This is the left side frame of a nodding robot head, and it takes the drive from a friction clutch. Its datum is the nod axis where it meets the part's inner face: there a 19.94 mm pilot passes through, with a 40 mm friction ring pressed on the inner face and a 42 mm thrust ring on the outer by 540 N. A fixed pin in a 12 mm rubber sleeve passes through 42 mm below the axis and must end the travel just beyond 25° up and 10° down; a front plate, which has M4 clinch nuts of its own, and the rear head shell are screwed on 105 mm ahead and 105 mm behind, each at 22 mm above and 58 mm below the axis and 21 mm outboard. Everything fits inside a ball 374 mm wide and 346 mm high, centred 18 mm below the axis and 57 mm inboard. A shove can push it sideways with 200 N, a hand can nod the head with 10 N m, and 100 are needed a year.

I need a flat face for the clutch and two upright faces for the screws. A channel bent from 3.04 mm 5052 aluminium gives all three, and this alloy bends without cracking.

The back is 210 mm long and 116 mm high, centred 18 mm below the axis like the ball. Its flanges turn outward by 35 mm, which puts the screws within reach. They stand across the ends, so the flat back alone carries the 200 N push between the screws and the clutch. It is weakest at the windows' inner edges, 65 mm from the flange faces, where two strips of 20 mm are left: 100 N x 65 mm / (40 x 3.04² / 6 mm³) = 105 MPa. In temper H32 the sheet yields at about 160 MPa, so it holds; soft 5052 would not. The front flange has 4.5 mm clearance holes; the rear one has 5.4 mm holes for M4 clinch nuts, since nobody can hold a nut inside a closed head.

The 20 mm centre hole is reamed, because the cheek turns on the pilot when the clutch slips.

The stop is an arc slot at 42 mm radius, 13.4 mm wide. The 12 mm sleeve has 0.7 mm of room at each end, so it lands about 1° past the working range. Two windows of 44 x 76 mm save about 50 g and stay clear of the clutch rings.

CAD program (CadQuery, mm):

```python
"""Left head cheek, built about the nod axis with its inner face on z = 0; x points back, y up and z outboard."""

import math

import cadquery as cq

PITCH_RISE = 18
LOOK_UP = 25
LOOK_DOWN = 10
T3 = 3.04
BEND_R = 4
CLEAR = {3: 3.4, 4: 4.5, 5: 5.5, 6: 6.6, 8: 9}  # clearance holes, ISO 273
CLINCH_HOLE = 5.4
BUFFER_R = 42
BUFFER_D = 12
CLUTCH_BORE = 20
CHEEK_X, CHEEK_L, CHEEK_H, CHEEK_FLANGE = 57, 210, 116, 35
FRONT, REAR = -1, 1

REAR_CUPS = [(156 / 2, 80 / 2), (156 / 2, -80 / 2)]


def channel(width, length, leg, t):
    """A sheet with two bends, its back on z = 0."""
    outside = (
        cq.Workplane("XY")
        .box(width, length, leg, centered=(True, True, False))
        .edges("|Y and <Z")
        .fillet(BEND_R + t)
    )
    inside = (
        cq.Workplane("XY")
        .box(width - 2 * t, length, leg, centered=(True, True, False))
        .edges("|Y and <Z")
        .fillet(BEND_R)
        .translate((0, 0, t))
    )
    return outside.cut(inside)


def polar(radius, angle):
    return radius * math.cos(math.radians(angle)), radius * math.sin(math.radians(angle))


def arc_slot(radius, first, last, width, depth):
    middle = (first + last) / 2
    inner, outer = radius - width / 2, radius + width / 2
    return (
        cq.Workplane("XY")
        .moveTo(*polar(outer, first))
        .threePointArc(polar(outer, middle), polar(outer, last))
        .tangentArcPoint(polar(inner, last), relative=False)
        .threePointArc(polar(inner, middle), polar(inner, first))
        .tangentArcPoint(polar(outer, first), relative=False)
        .close()
        .extrude(depth)
    )


windows = (
    cq.Workplane("XY")
    .pushPoints([(62, -PITCH_RISE), (-62, -PITCH_RISE)])
    .rect(44, 76)
    .extrude(T3)
    .edges("|Z")
    .fillet(10)
)
pilot_hole = cq.Workplane("XY").circle(CLUTCH_BORE / 2).extrude(T3)

cheek = (
    channel(CHEEK_L, CHEEK_H, CHEEK_FLANGE, T3)
    .translate((0, -PITCH_RISE, 0))
    .cut(arc_slot(BUFFER_R, 270 - LOOK_DOWN, 270 + LOOK_UP, BUFFER_D + 1.4, T3))
    .cut(windows)
    .cut(pilot_hole)
)
for end, hole in ((FRONT, CLEAR[4]), (REAR, CLINCH_HOLE)):
    cheek = cheek.cut(
        cq.Workplane("YZ", origin=(end * CHEEK_L / 2, 0, 0))
        .pushPoints([(z - PITCH_RISE, x - CHEEK_X) for x, z in REAR_CUPS])
        .circle(hole / 2)
        .extrude(10, both=True)
    )

result = cheek
```
